Needed: 4,000 covers a year for the bearing heads of a painted iron counter balance. Each closes the front of a head, keeps flour out from that side, and holds a hard thrust plate that the beam's knife touches when it drifts endways.

All positions are from the centre of the head's flat, round face, which is 29 mm across.

- The thrust plate lies flat on the face, centred: 24 mm in diameter and 1 mm thick. It must be clamped without rattle, because its face sets the beam's end play.
- The knife's point meets the plate 3 mm above the centre, with a few newtons at most.
- The head has one M4 thread, 8 mm deep, 7.8 mm below the centre. The plate has a 4.5 mm hole there.
- The cover is in full view and gets wiped with a damp cloth, so nothing should stand out to catch it.

The plate has to be clamped, not just covered. A recess in the back, 24.4 mm across and 0.8 mm deep, centres the 1 mm plate and leaves it 0.2 mm proud. The screw then presses on the plate, and the rim never touches the head first.

The cap is cast iron, painted like the head. It is sand cast face down, and its back is milled flat. At 30 mm it just overlaps the 29 mm face and hides its edge. The front is dished 0.5 mm inside a round rim.

One countersunk M4 screw keeps the front smooth. The cap is 6 mm thick, so 2.5 mm of iron remains between the countersink and the recess.

CAD program (CadQuery, mm):

```python
"""Cap. Its back on z = 0; the screw lies toward -y."""

import math

import cadquery as cq

STOCK = 2  # castings: machining stock
CAP_M = 4
CLEAR, SINK = {2.5: 2.9, 4: 4.5, 5: 5.5}, {2.5: 5.6, 4: 8.8}
CAP_D, CAP_T, CAP_DISH, CAP_SCREW_Z = 30, 6, (26, 0.5), -7.8
THRUST_SEAT = (24.4, 0.8)


def cap_profile():
    """Half the section: a dished face inside a round rim, and the thrust seat in the back."""
    slope = math.tan(math.radians(2))
    dish_z = CAP_T - CAP_DISH[1]
    dish_r = CAP_DISH[0] / 2
    return [
        (0, THRUST_SEAT[1]),
        (THRUST_SEAT[0] / 2, THRUST_SEAT[1]),
        (THRUST_SEAT[0] / 2, 0),
        (CAP_D / 2 - STOCK * slope, 0),
        (CAP_D / 2 - (CAP_T + STOCK) * slope, CAP_T),
        (dish_r, CAP_T),
        (dish_r - CAP_DISH[1] * math.tan(math.radians(55)), dish_z),
        (0, dish_z),
    ]


cap = (
    cq.Workplane("XZ")
    .polyline(cap_profile())
    .close()
    .revolve(360, (0, 0), (0, 1))
    .faces(">Z")
    .edges(cq.selectors.RadiusNthSelector(-1))
    .fillet(1)
)
cap = (
    cap.copyWorkplane(cq.Workplane("XY", origin=(0, 0, CAP_T - CAP_DISH[1])))
    .pushPoints([(0, CAP_SCREW_Z)])
    .cskHole(CLEAR[CAP_M], SINK[CAP_M], 90)
)

result = cap
```
